- The shaft on which a robotic arm's first link swings. It joins the link's two side plates to the shoulder gear.
- Datum: the link's middle plane. The plates' inner faces lie at ±21 mm; each plate is 3 mm thick and has four countersunk M3 holes on a 20 mm circle.
- Near side: plate bore 10 mm; bearing 8 x 16 x 5 from 24.5 mm outward, held by an M4 screw and washer.
- Far side: plate bore 12 mm; a 10 mm thick gear of the same bore and screw circle lies against the plate's inside; bearing 10 x 22 x 6 from 24.5 mm outward.
- A 6 x 2.5 mm magnet faces an angle sensor, its outer face 38.8 mm out on the far side.
- Twelve leads, a bundle about 14 mm wide, cross between the plates and lie over the shaft.
- Loads: 16 N m in a stall; about 700 N at the gear teeth.
- Five a year.

Every fit shares one axis, so this is a single turned piece, 68.3 mm long. It is aluminium 7075: strong enough, light, and, unlike steel, it doesn't short the field of the magnet glued into its end.

- **Flanges:** two, 28 mm across and 8 mm thick, tapped through for the M3 screws. The far one stands 10 mm further in and leaves room for the gear.
- **Waist:** 14 mm across and 16 mm long, for the bundle to lie in. Even if all 16 N m passed through it, the shear would be about 30 MPa.
- **Ends:** the steps shrink outward from the flanges, so gear, plates and bearings slide on from both ends. The gear side has the thicker journals because it takes most of the tooth load; bending there is about 40 MPa.
- **Tail:** 9.8 mm, just under the bearing's bore, so that the bearing passes over it.

CAD program (build123d, mm):

```python
"""Shoulder spool."""

import math
from typing import NamedTuple
from build123d import *

UP = (0, 0, 1)
DOWN = (0, 0, -1)
STANDS = (Align.CENTER, Align.CENTER, Align.MIN)
HANGS = (Align.CENTER, Align.CENTER, Align.MAX)
PITCH = {2: 0.4, 2.5: 0.45, 3: 0.5, 4: 0.7, 5: 0.8, 6: 1, 8: 1.25}
LEAD_IN = 0.3
SLIP = 0.05


def polar(radius, angle):
    return radius * math.cos(math.radians(angle)), radius * math.sin(math.radians(angle))


def circle_of(diameter, count=4, start=45):
    return [polar(diameter / 2, start + 360 * k / count) for k in range(count)]


def level(points, z):
    return [(x, y, z) for x, y in points]


class Holes(NamedTuple):
    """Holes of one size. The depth is that of the full diameter, or of the thread."""
    at: list
    along: tuple
    d: float
    depth: float
    kind: str = "drilled"  # or "tapped", "reamed"
    blind: bool = False
    sink: float = 0
    fine: float = 0  # pitch, if not coarse

    @property
    def pitch(self):
        return self.fine or PITCH[self.d]

    @property
    def drill(self):
        return round(self.d - self.pitch, 2) if self.kind == "tapped" else round(self.d - 0.2, 1) if self.kind == "reamed" else self.d

    @property
    def drilled(self):
        return self.depth + (2 * self.pitch if self.kind == "tapped" else 0.6 if self.kind == "reamed" else 0)


def tapped(size, at, along, depth, fine=0):
    return Holes(at, along, size, depth, "tapped", fine=fine)


def blind(size, at, along, reach):
    """Tapped for a screw that enters by `reach`."""
    return Holes(at, along, size, round(reach + 1.5 * PITCH[size], 2), "tapped", True)


SHOULDER_BEARING = (8, 16, 5)  # 688
GEAR_BEARING = (10, 22, 6)  # 6900, beside the shoulder gear
PLATE_T = 3
INNER = 21  # half the room between the side plates
OUTER = INNER + PLATE_T
SIDE_PLAY = 0.5
CHEEK_T = 8
CHEEK_Y = OUTER + SIDE_PLAY
SHOULDER_GEAR_T = 10
SPOOL, SPOOL_T, SPOOL_WAIST, SPOOL_PILOT, GEAR_PILOT, SPOOL_PCD = 28, 8, 14, 10, 12, 20
SPOOL_END = CHEEK_Y + SHOULDER_BEARING[2]
SPOOL_SCREWS = circle_of(SPOOL_PCD)
SPOOL_TAPS = [tapped(3, level(SPOOL_SCREWS, INNER), DOWN, SPOOL_T), tapped(3, level(SPOOL_SCREWS, SHOULDER_GEAR_T - INNER), UP, SPOOL_T),
              blind(4, [(0, 0, SPOOL_END)], DOWN, 7.2)]
MAGNET = 6
MAGNET_T = 2.5
HOLDER_H = 3.3
MAGNET_POCKET = MAGNET + SLIP
CAP_T = 3


def aim(point, z_dir, x_dir=None):
    return Plane(origin=point, x_dir=x_dir, z_dir=z_dir).location


def mouths(holes, lift=0):
    """Where the screws of these holes bear."""
    return [aim(p, -Vector(holes.along)) * Pos(0, 0, lift) for p in holes.at]


def drill(*groups):
    for holes in groups:
        with Locations(*mouths(holes)):
            Cylinder(holes.d / 2, holes.depth, align=HANGS, mode=Mode.SUBTRACT)
            if holes.blind:
                Cylinder(holes.drill / 2, holes.drilled, align=HANGS, mode=Mode.SUBTRACT)
                with Locations((0, 0, -holes.drilled)):
                    Cone(0, holes.drill / 2, 0.3 * holes.drill, align=HANGS, mode=Mode.SUBTRACT)
            if holes.sink:
                Cone(holes.d / 2, holes.sink / 2, (holes.sink - holes.d) / 2, align=HANGS, mode=Mode.SUBTRACT)


def bore(diameter, start, depth, along=UP):
    with Locations(aim(start, along)):
        Cylinder(diameter / 2, depth, align=STANDS, mode=Mode.SUBTRACT)


def stepped(steps, z=0, lead_in=LEAD_IN, inside=False):
    """The line (radius, z) of a turned face: steps of (diameter, length) from z upward, each standing corner chamfered."""
    line, sign = [], -1 if inside else 1
    for k, (d, length) in enumerate(steps):
        for other, end, way in ((k - 1, z, 1), (k + 1, z + length, -1)):
            proud = sign * (d - steps[other][0]) / 2 if 0 <= other < len(steps) else lead_in
            edge = min(lead_in, proud, length / 3) if proud > 0 and d else 0
            corner = [(d / 2 - sign * edge, end), (d / 2, end + way * edge)][::way] if edge else [(d / 2, end)]
            line += [p for p in corner if not line or math.dist(p, line[-1]) > 1e-6]
        z += length
    return line


class Turned(NamedTuple):
    """A turned blank: its outer and inner line, both rising."""
    outside: list
    inside: list


def turned(outside, inside=(), z=0, lead_in=LEAD_IN):
    return Turned(stepped(outside, z, lead_in), stepped(inside or [(0, sum(length for _, length in outside))], z, lead_in, True))


def half_section(blank):
    with BuildSketch(Plane.XZ) as section:
        Polygon(*blank.outside, *blank.inside[::-1], align=None)
    return section.sketch


SPOOL_TAIL = CHEEK_Y + CHEEK_T + CAP_T + HOLDER_H  # the magnet's outer face, 6.3 outside the cheek that holds the gear bearing
SPOOL_BLANK = turned([(GEAR_BEARING[0] - 0.2, SPOOL_TAIL - CHEEK_Y - GEAR_BEARING[2]), (GEAR_BEARING[0], GEAR_BEARING[2]), (GEAR_PILOT - 0.02, SHOULDER_GEAR_T + CHEEK_Y - INNER),
                      (SPOOL, SPOOL_T), (SPOOL_WAIST, 2 * INNER - 2 * SPOOL_T - SHOULDER_GEAR_T), (SPOOL, SPOOL_T), (SPOOL_PILOT - 0.02, CHEEK_Y - INNER),
                      (SHOULDER_BEARING[0], SHOULDER_BEARING[2])], z=-SPOOL_TAIL)

with BuildPart() as spool:
    revolve(half_section(SPOOL_BLANK), Axis.Z)
    bore(MAGNET_POCKET, (0, 0, -SPOOL_TAIL), MAGNET_T)
    drill(*SPOOL_TAPS)

result = spool.part
```
